Job: the upper arm of a palm-sized robot, posed by hand and expected to stay put. Left and right together come to 4,000 a year.

It turns on a round-head screw, 2 mm thick and 13 long under its 3.8 mm head, which must bite 6.3 mm into the body's flat wooden side. The arm should stand 0.2 mm off that side. A rubber ring round the screw, 2 mm bore and 1 mm cord, gives the friction when squeezed to 0.8 mm between arm and body.

The hand butts against the arm's end, 7.8 mm from the shoulder axis, and is located by a 2.9 mm dowel that enters the arm by 4 mm. The hand's tip is 15 mm from the axis. Someone will pull it straight out from the body with 20 N. The body's side extends at least 6 mm round the axis.

The screw fixes the thickness: 13 mm less 6.3 of bite and the 0.2 gap leaves 6.5. I saw the arm from beech strip, 6.8 mm high, because a screw head and a dowel bear in it.

What I can choose is how far it runs behind the shoulder. When the hand is pulled outward the back end lands on the body and becomes the fulcrum. It is 4.7 mm long, 4.4 to where its edge is rounded, so the screw sees 20 x (15 + 4.4) / 4.4 = 88 N of straight pull. A shorter tail would raise that quickly, and a much longer one would pass the edge of the body. The screw's hole is 2.3 mm, loose enough that the arm lands before it binds and bends the screw.

The ring sits in a counterbore 4.4 mm across and 0.6 deep, which with the gap makes the 0.8 mm it is squeezed to. The dowel's hole is 3 mm, for glue. Top and bottom are alike, so one piece turned over serves both sides.

The model, in build123d:

```python
"""Arm. The shoulder's axis is X, the torso is at -X, and the arm points to -Y; turned over it is the other arm."""

from build123d import *

EASE = 0.3  # sanded edges
ARM_W, ARM_H, ARM_L, ARM_BACK, ARM_GAP = 6.5, 6.8, 12.5, 4.7, 0.2
DOWEL_HOLE = 3
WRIST_DEPTH = 4
SCREW_CLEAR = 2.3  # pushed sideways, the arm lands on the torso before it binds on the screw
SQUEEZED = 0.8
RING_SEAT_D = 4.4
RING_SEAT_H = SQUEEZED - ARM_GAP


def drill_shape(d, depth):
    """A blind hole that runs down from z = 0 and ends in the drill's point."""
    with BuildPart() as hole:
        with BuildSketch(Plane.XZ):
            Polygon((0, 0), (0, -depth - 0.3 * d), (d / 2, -depth), (d / 2, 0), align=None)
        revolve(axis=Axis.Z)
    return hole.part


with BuildPart() as arm:
    with Locations((0, ARM_BACK - ARM_L / 2, 0)):
        Box(ARM_W, ARM_L, ARM_H)
    fillet(arm.edges(), EASE)
    with Locations(Plane((-ARM_W / 2, 0, 0), z_dir=(-1, 0, 0))):
        CounterBoreHole(SCREW_CLEAR / 2, RING_SEAT_D / 2, RING_SEAT_H)
    with Locations(Plane.XZ.offset(ARM_L - ARM_BACK)):
        add(drill_shape(DOWEL_HOLE, WRIST_DEPTH), mode=Mode.SUBTRACT)

result = arm.part
```
